Two posts hold a robot's sensor board 28 mm above its sheet-metal floor, 24.5 mm to each side of the middle and 27.5 mm ahead of the axle. From the floor's top face, an M2.5 stud stands 6.8 mm up into each post, with a short plain shank at its root. From above, an M2.5 screw passes the 1.6 mm board and reaches 6.4 mm further down. Tracks run close to the screw hole on the board's underside, and a motor's front face lies 21 mm ahead of the axle. When connectors are pressed together from above, each post takes about 10 N, from a connector that stands 12 mm further ahead and 12.5 mm further out than the post; 600 posts are needed a year.

The load is small: 10 N on the 13 mm² ring of the end face is 0.8 MPa. The connector's offset of 17.3 mm adds at most 173 N mm of bending; on the ring's section modulus of 10.5 mm³ that is 16.5 MPa with the screw tight. The screw, set to 0.15 N m, itself presses with about 300 N, or 23 MPa, which keeps the face shut. Together they make about 40 MPa, roughly six tenths of acetal's yield strength of some 65 MPa. What counts is an exact length, good threads and an end face that cannot short the tracks. Acetal does all three, and it turns and taps quickly.

The post is a piece of 5.5 mm rod, used at its bought diameter, so the lathe only faces it to 28 mm, chamfers the ends by 0.3 mm, and drills and taps them. It clears the motor by almost 4 mm.

Both ends are alike, so it cannot be fitted the wrong way round. The M2.5 thread is 7.6 mm deep, 0.8 mm more than the stud needs. The core hole runs 1.5 mm further for the tap's point. The first millimetre is opened to 2.7 mm, so that the stud's plain shank does not stop the post short of the floor.

CAD program (CadQuery, mm):

```python
"""Front post."""

import cadquery as cq

M25 = 2.5
M25_CLEAR = 2.7
M25_CORE = 2.05
POST_D = 5.5
POST_L = 28
POST_CHAMFER = 0.3
POST_TAP, TAP_MOUTH, TAP_RUN_OUT = 7.6, 1, 1.5

TAPPED_END = ((M25_CORE, POST_TAP + TAP_RUN_OUT), (M25, POST_TAP), (M25_CLEAR, TAP_MOUTH))  # core, thread, and a mouth that clears a stud's plain shank

post = cq.Workplane("XY").circle(POST_D / 2).extrude(POST_L).edges("%CIRCLE").chamfer(POST_CHAMFER)
for d, depth in TAPPED_END:
    post = post.faces("<Z").workplane(origin=(0, 0, 0)).hole(d, depth)
    post = post.faces(">Z").workplane(origin=(0, 0, POST_L)).hole(d, depth)

result = post
```
